An inert fuel rod lies in an insulating sleeve inside a 52.5 mm steel barrel, and this part holds both against their shoulders. Measured from the sleeve's outer end, the rod ends 37 mm inside the 44 mm bore, and the steel cap's inner face is 8.5 mm outside. A wave spring, 43.5 by 51.6 mm and 2.4 mm high at work, bears on that face with 100 N. Purge gas enters through the middle of the cap and must reach two flats on the sleeve's outside, 48.6 mm apart. In the later unit the rod burns, so the part must insulate it from the steel. Five are needed a year.

The part has to fill 37 mm of bore without much mass, and keep heat from the cap. I turn it from phenolic laminate as a cup, open toward the cap. Its 4 mm floor meets the rod, and its 43.8 mm outside slides in the sleeve.

At the sleeve's end it widens to a 49 mm rim, 6.1 mm thick, which leaves exactly the spring's 2.4 mm to the cap. The rim rests on the sleeve and the floor on the rod, so one spring serves both; whichever stands proud takes the force, and the other keeps only the play of the cutting tolerances. At 49 mm it still gives the spring a seat more than 2 mm wide, yet leaves 1.75 mm to the barrel all round, so purge gas passes between the spring's waves and on to the flats. The 38 mm bore leaves a 2.9 mm wall; 100 N on its 373 mm² is only 0.3 MPa.

CAD program (build123d, mm):

```python
"""Rod spacer."""

from collections import namedtuple
from build123d import *

Wave = namedtuple("Wave", "inside outside t high")
GAP = 0.2  # between faces that must not bear
EDGE = 0.3
LEAD_IN = 0.6
ROD_SPRING = Wave(43.5, 51.6, 0.6, 2.4)
BARREL_SEEN = 135
CAP_DEPTH = 19
SPIGOT_L = 18.5
COLLAR_L = 29
CHAMBER_L = 22
CHAMBER_PILOT = 3
SLEEVE_BORE = 44
SLEEVE_L = 105
ROD_L = 65  # inert
SPACER_D, SPACER_BORE, SPACER_FLOOR = 49, 38, 4
RIM_X = COLLAR_L / 2
SPIGOT_X = RIM_X + SPIGOT_L
BARREL_L = BARREL_SEEN + CAP_DEPTH
SLEEVE_X = SPIGOT_X + CHAMBER_L
SPACER_T = RIM_X + BARREL_L - ROD_SPRING.high - SLEEVE_X - SLEEVE_L
SPACER_IN = SLEEVE_L - CHAMBER_PILOT - ROD_L


def half_section(outside, inside=None, plane=Plane.XZ):
    """Half the section of a turned piece. Corners are (diameter, z) or (diameter, z, chamfer), in rising order."""
    corners = outside + (inside or [(0, outside[0][1]), (0, outside[-1][1])])[::-1]
    with BuildSketch(plane) as section:
        Polygon(*[(d / 2, z) for d, z, *_ in corners], align=None)
        for d, z, *edge in corners:
            if edge:
                chamfer(section.vertices().sort_by_distance((d / 2, z, 0))[0], edge[0])
    return section.sketch


SPACER_OUTSIDE = [(SLEEVE_BORE - GAP, -SPACER_IN, LEAD_IN), (SLEEVE_BORE - GAP, 0), (SPACER_D, 0, EDGE), (SPACER_D, SPACER_T, EDGE)]
SPACER_INSIDE = [(0, -SPACER_IN), (0, SPACER_FLOOR - SPACER_IN), (SPACER_BORE, SPACER_FLOOR - SPACER_IN), (SPACER_BORE, SPACER_T, EDGE)]

with BuildPart() as spacer:
    revolve(half_section(SPACER_OUTSIDE, SPACER_INSIDE), Axis.Z)

result = spacer.part
```
